The floor of a six-rotor aircraft's centre frame ties six arm roots together and carries electronics; 300 a year are needed, for rain and sea air. From its centre, with the nose toward −y, each root's two 3 mm dowels stand 12 mm either side of the arm's axis, 61 mm out along that axis for the arms at 0 and 180 degrees and 106 mm for those at 60, 120, 240 and 300; its four M3 threads lie 7.5 mm inward and outward of the dowels and 9 mm to each side. M4 posts meet it at (±66, ±72), (0, −132) and (0, 154), M3 screws of boards and modules at (±21, ±51), (±24, −80), (±24, −122), (±19, 99) and (±26, 137), and cable grommets for 14 mm holes at (±18, ±66), while a root puts up to 1.2 kN into its plane and a landing 285 N up through each of the four side posts.

The plate works mainly in its own plane, so a flat 3 mm sheet of 6061-T6 is enough: the root screws have clearance, so 1.2 kN along the arm bears on both dowels with 1,200/(2 × 3 × 3) = 67 N/mm². Across the arm the slot gives way and only the dowel in the round hole bears, with 1,200/(3 × 3) = 133 N/mm², about half of the alloy's yield strength. I cut the outline and openings by laser, which needs no tool at this volume, then tap, tumble and anodise.

Arm direction depends on the dowels, so their holes are finished on the mill. Each root gets one round hole of 3.02 mm and one slot of 3.02 x 4 mm that points at it. The slot stops the root turning but lets the dowel spacing scatter.

Root screws have 3.4 mm clearance and the M4 posts 4.5 mm. Boards and modules screw into M3 threads in the plate itself, so no nuts are needed below. The outline is 146 mm wide and tapers to nose and tail, with 6 mm corners. Two openings, 56 x 84 and 36 x 32 mm, lie under the boards.

The model, in FreeCAD:

```python
"""Lower plate."""

import FreeCAD as App
import Part
from FreeCAD import Vector

ARM_ANGLES = [0, 60, 120, 180, 240, 300]
SIDE_FACE, CORNER_FACE = 146, 191  # from the middle to the joint face of a root
FACES = [CORNER_FACE if a % 180 else SIDE_FACE for a in ARM_ANGLES]
M3_CLEAR, M4_CLEAR = 3.4, 4.5
LOWER_T = 3
PLATE_HALF = [(17, -139), (45, -110), (73, -94), (73, 94), (45, 110), (24, 160)]
PLATE_CORNER = 6
POST_SPOTS = [(x, y) for x in (-66, 66) for y in (-72, 72)]  # the side posts, which bring the landing load up into the frame
END_SPACERS = [(0, -132), (0, 154)]
GROMMET_HOLE = 14
LOWER_GROMMETS = [(x, y) for x in (-18, 18) for y in (-66, 66)]
ROOT_HOLES = [(x, y) for x in (-92.5, -77.5) for y in (-9, 9)]
DOWEL_D = 3
DOWEL_SPOTS = [(-85, -12), (-85, 12)]
DOWEL_SLOT_L = 4  # in the lower plate the first dowel has a hole, and the second a slot that points at it
PIN_PLAY = 0.02
SWITCH_Y = 137
SWITCH_PITCH = 52
POWER_HOLES = [(x, y) for x in (-21, 21) for y in (-51, 51)]
REGULATOR_Y = -101
REGULATOR_HOLES = [(x, y) for x in (-24, 24) for y in (-21, 21)]
SENSOR_Y = 99
SENSOR_PITCH = 38


def both_sides(half):
    """A closed outline from its half on +x."""
    return half + [(-x, y) for x, y in reversed(half)]


def round_corners(solid, radius):
    """Fillet all the upright edges of a prism."""
    return solid.makeFillet(radius, [e for e in solid.Edges if e.BoundBox.ZLength > LOWER_T / 2])


def outline(points, radius):
    """A plate through points, with rounded corners."""
    wire = Part.makePolygon([Vector(x, y, 0) for x, y in points + points[:1]])
    return round_corners(Part.Face(wire).extrude(Vector(0, 0, LOWER_T)), radius)


def window(length, width, radius, y=0):
    """A cutter for a rounded rectangular opening, centred on x = 0."""
    box = Part.makeBox(length, width, LOWER_T, Vector(-length / 2, y - width / 2, 0))
    return round_corners(box, radius)


def bores(spots, d):
    """Cutters for plain holes along z."""
    return [Part.makeCylinder(d / 2, LOWER_T, Vector(x, y, 0)) for x, y in spots]


def root_place(k):
    turn = App.Placement(Vector(0, 0, 0), App.Rotation(Vector(0, 0, 1), ARM_ANGLES[k]))
    return turn * App.Placement(Vector(FACES[k], 0, 0), App.Rotation())


def root_holes(spots=ROOT_HOLES):
    points = [root_place(k).multVec(Vector(x, y, 0)) for k in range(6) for x, y in spots]
    return [(p.x, p.y) for p in points]


def shifted(spots, by):
    return [(x + by[0], y + by[1]) for x, y in spots]


SENSOR_HOLES = [(-SENSOR_PITCH / 2, SENSOR_Y), (SENSOR_PITCH / 2, SENSOR_Y)]
SWITCH_HOLES = [(-SWITCH_PITCH / 2, SWITCH_Y), (SWITCH_PITCH / 2, SWITCH_Y)]
BOARD_POSTS = POWER_HOLES + shifted(REGULATOR_HOLES, (0, REGULATOR_Y))
LOWER_TAPS = BOARD_POSTS + SENSOR_HOLES + SWITCH_HOLES


def dowel_slots():
    r = (DOWEL_D + PIN_PLAY) / 2
    h = DOWEL_SLOT_L / 2 - r
    wire = Part.Wire([
        Part.Arc(Vector(r, h, 0), Vector(0, h + r, 0), Vector(-r, h, 0)).toShape(),
        Part.LineSegment(Vector(-r, h, 0), Vector(-r, -h, 0)).toShape(),
        Part.Arc(Vector(-r, -h, 0), Vector(0, -h - r, 0), Vector(r, -h, 0)).toShape(),
        Part.LineSegment(Vector(r, -h, 0), Vector(r, h, 0)).toShape(),
    ])
    slot = Part.Face(wire).extrude(Vector(0, 0, LOWER_T))
    spot = App.Placement(Vector(*DOWEL_SPOTS[1], 0), App.Rotation())
    return [slot.transformed((root_place(k) * spot).toMatrix()) for k in range(6)]


plate = outline(both_sides(PLATE_HALF), PLATE_CORNER)
cutters = [window(56, 84, 10), window(36, 32, 8, REGULATOR_Y)]
for spots, d in ((root_holes(), M3_CLEAR), (POST_SPOTS + END_SPACERS, M4_CLEAR), (LOWER_GROMMETS, GROMMET_HOLE), (LOWER_TAPS, 3),
                 (root_holes(DOWEL_SPOTS[:1]), DOWEL_D + PIN_PLAY)):
    cutters += bores(spots, d)
cutters += dowel_slots()

result = plate.cut(cutters)
Part.show(result)
```
